This plate holds the motor and the drive shaft of a vertical belt axis. Datum: the shaft's axis, with x up along the belt and y to the left, seen from above the plate; heights count from the plate's underside.

- Three 16 mm pillars carry the plate at (-32, 48), (-32, -39) and (27, -39), each with an M6 cap screw from above.
- A bearing cup, flange 62 mm, hangs under the plate on three M5 screws, on a 50 mm circle at 60, 180 and 300 degrees. The shaft's upper bearing, 28 x 8, stands 5 mm proud of the cup.
- The motor, 54 mm in diameter, hangs below, 131.7 mm from the shaft at 124 degrees: pilot 22 mm, four M4 screws on a 40 mm circle at 45 degrees to the line of centres. Its short belt must be tensioned here.
- A belt wheel of 91 mm diameter turns above the plate, its underside at height 12.

The long belt pulls the 12 mm shaft with 440 N, 49 mm below the plate. Sixty a year.

Height is the tight dimension: the wheel turns 12 mm above the underside. The plate is 10 thick, which leaves 2 mm. The screw at (27, -39) is 47.4 mm from the shaft, so its head reaches under the wheel's 45.4 mm radius. All three heads are therefore sunk in 6.5 mm counterbores and bear on 3.5 mm of metal.

A 28 mm seat, 5 deep, takes the proud part of the bearing, so the bearing itself lines up cup and plate. A 23 mm throat retains its outer ring and passes the shaft. The M5 threads go through the full 10 mm, since the cup passes the belt's 440 N x 49 mm = 22 N m into them.

The motor's pilot and screws sit in slots with 3 mm of travel along the line of centres, which tensions the short belt.

The outline wraps the pillars and the screws of cup and motor with straight edges and 6 mm corners. The cup's flange stands up to 0.7 mm past the edge and the motor up to 3 mm; their screws lie inside it. At sixty a year it is milled from 6061 plate and anodised.

The part in build123d (millimetres):

```python
"""Z drive plate. The shaft's axis is z; the plate's underside lies at z = 49, and z = 0 is the long belt's middle."""

import math
from collections import defaultdict, namedtuple
from build123d import *

Form = namedtuple("Form", "name pitch width back land depth root tip")
GT3 = Form("3MGT", 3, 9, 0.9, 0.38, 1.15, 1.6, 0.9)
PINION_TEETH = 16
MOUNT_Z = -29
PLATE_Z = 49
PLATE_T = 10
SHAFT_BEARING = (12, 28, 8)
SHAFT_BEARING_Z = (16, 46)
CUP_FLANGE_T = 6
CUP_PCD = 50
CUP_THROAT = 23
Slide = namedtuple("Slide", "ends screw_x take_up jack")
SLIDE = Slide((-52, 50), 36, 10, 12)
Motor = namedtuple("Motor", "d length torque overload")
SMALL_MOTOR = Motor(54, 125, 0.32, 3)
MOTOR_PILOT = 22
MOTOR_PCD = 40
MOTOR_SLOT = 3
Drive = namedtuple("Drive", "span wheel belt motor angle clock pillars slide")
Z_DRIVE = Drive(1112, 90, 144, SMALL_MOTOR, 124, -90, [(-32, 48), (-32, -39), (27, -39)], SLIDE)
Z = Vector(0, 0, 1)
HIGH = (Align.CENTER, Align.CENTER, Align.MAX)
COARSE = {2: 0.4, 3: 0.5, 4: 0.7, 5: 0.8, 6: 1, 8: 1.25, 10: 1.5, 12: 1.75, 24: 3}
CLEAR = {3: 3.4, 4: 4.5, 5: 5.5, 6: 6.6, 8: 9, 12: 13.5}
Bore = namedtuple("Bore", "place kind d depth pitch through")


def sin(angle):
    return math.sin(math.radians(angle))


def cos(angle):
    return math.cos(math.radians(angle))


def spot(at, out, x=None):
    """A place whose z points out of the work."""
    return Location(Plane(origin=at, x_dir=x, z_dir=out))


def spots(out, *points):
    return [spot(p, out) for p in points]


def raised(places, by):
    return [p * Pos(0, 0, by) for p in places]


def ring_of(count, pcd, z, out, start=0):
    return [spot((pcd / 2 * cos(a), pcd / 2 * sin(a), z), out) for a in (start + 360 * k / count for k in range(count))]


def drilled(places, d, depth, through=True):
    return [Bore(p, "drill", d, depth, 0, through) for p in places]


def sunk(places, d, depth):
    return [Bore(p, "flat", d, depth, 0, False) for p in places]


def tapped(places, d, depth, through=False, pitch=None):
    return [Bore(p, "tap", d, depth, pitch or COARSE[d], through) for p in places]


def counterbored(places, d, wall, deep):
    """For cap screws whose heads bear at the places."""
    return sunk(raised(places, deep), round(1.7 * d + 0.8), deep) + drilled(places, CLEAR[d], wall)


def pilot(hole):
    """Diameter and depth of the drilled hole under a thread or a reamed seat."""
    if hole.kind == "tap":
        return round(hole.d - hole.pitch, 2), hole.depth + (0 if hole.through else 3 * hole.pitch)
    return round(hole.d - 0.2, 1), hole.depth


def cut(holes):
    """Takes the holes out of the part being built."""
    sizes = defaultdict(list)
    for hole in holes:
        sizes[hole.d, hole.depth].append(hole.place)
        if hole.kind == "tap" and not hole.through:
            sizes[pilot(hole)].append(hole.place)
    for (d, depth), places in sizes.items():
        with Locations(*raised(places, 0.1)):
            Cylinder(d / 2, depth + 0.1, align=HIGH, mode=Mode.SUBTRACT)


def contour(corners):
    """A closed wire through corners (x, y) or (x, y, radius)."""
    points, stops = [Vector(c[0], c[1]) for c in corners], []
    for k, corner in enumerate(corners):
        here, radius = points[k], corner[2] if len(corner) > 2 else 0
        back, ahead = (points[k - 1] - here).normalized(), (points[(k + 1) % len(points)] - here).normalized()
        half = math.acos(max(-1, min(1, back.dot(ahead)))) / 2
        run = radius / math.tan(half)
        stops.append([here + back * run, here + (back + ahead).normalized() * (radius / math.sin(half) - radius), here + ahead * run] if radius else [here])
    edges = []
    for stop, following in zip(stops, stops[1:] + stops[:1]):
        if len(stop) == 3:
            edges.append(Edge.make_three_point_arc(*stop))
        if (following[0] - stop[-1]).length > 1e-6:
            edges.append(Edge.make_line(stop[-1], following[0]))
    return Wire(edges)


def area(corners, *voids):
    return Face(contour(corners), [contour(v) for v in voids])


def pitch_radius(form, teeth):
    return teeth * form.pitch / (2 * math.pi)


def centres(drive):
    """The distance between motor and drive shaft that the reducer's belt gives."""
    large, small, distance = pitch_radius(GT3, drive.wheel), pitch_radius(GT3, PINION_TEETH), 130
    for _ in range(30):
        lean = math.asin((large - small) / distance)
        distance += (drive.belt * GT3.pitch - 2 * distance * math.cos(lean) - math.pi * (large + small) - 2 * lean * (large - small)) / 2
    return distance


CUP_SCREWS = ring_of(3, CUP_PCD, PLATE_Z - CUP_FLANGE_T, -Z, 60)


def motor_place(drive):
    """On the motor's axis, in the long belt's plane."""
    return Rot(0, 0, drive.angle) * Pos(centres(drive), 0, 0)


def motor_screws(z):
    return ring_of(4, MOTOR_PCD, z, Z, 45)


def pillar_feet(drive):
    return spots(Z, *[(x, y, MOUNT_Z) for x, y in drive.pillars])


def pillar_screws(drive):
    return raised(pillar_feet(drive), PLATE_Z - MOUNT_Z + 3.5)


def plate_holes(drive):
    under = [spot((0, 0, PLATE_Z), -Z)]
    seat = sunk(under, SHAFT_BEARING[1], SHAFT_BEARING_Z[1] + SHAFT_BEARING[2] - PLATE_Z)
    return seat + drilled(under, CUP_THROAT, PLATE_T) + tapped(raised(CUP_SCREWS, -CUP_FLANGE_T), 5, PLATE_T, True) + counterbored(pillar_screws(drive), 6, 3.5, PLATE_T - 3.5)


def plate_outline(drive):
    """Rounded corners about the cup, the motor and the pillars."""
    motor, reach = motor_place(drive), drive.motor.d / 2 - 1
    marks = [(motor * Pos(reach * cos(a), reach * sin(a))).position for a in range(-90, 91, 45)]
    marks += [Vector(35 * cos(a), 35 * sin(a)) for a in range(0, 360, 60)] + [Vector(x, y) * (1 + 13 / math.hypot(x, y)) + Z.cross(Vector(x, y).normalized()) * s for x, y in drive.pillars for s in (-11, 11)]
    marks, chains = sorted(marks, key=lambda p: (p.X, p.Y)), []
    for run in (marks, marks[::-1]):
        chain = []
        for p in run:
            while len(chain) > 1 and (chain[-1] - chain[-2]).cross(p - chain[-1]).Z <= 1:
                chain.pop()
            chain.append(p)
        chains += chain[:-1]
    return [(p.X, p.Y, 6) for p in chains]


def plate_slots(drive):
    """Place and width of the slots in which the motor moves to tension its belt."""
    return [(motor_place(drive) * Pos(p.position), CLEAR[4]) for p in motor_screws(0)] + [(motor_place(drive), MOTOR_PILOT + 0.4)]


drive = Z_DRIVE

with BuildPart() as part:
    with BuildSketch(Plane.XY.offset(PLATE_Z)):
        add(area(plate_outline(drive)))
        for place, width in plate_slots(drive):
            with Locations(place):
                SlotCenterToCenter(MOTOR_SLOT, width, mode=Mode.SUBTRACT)
    extrude(amount=PLATE_T)
    cut(plate_holes(drive))

result = part.part
```
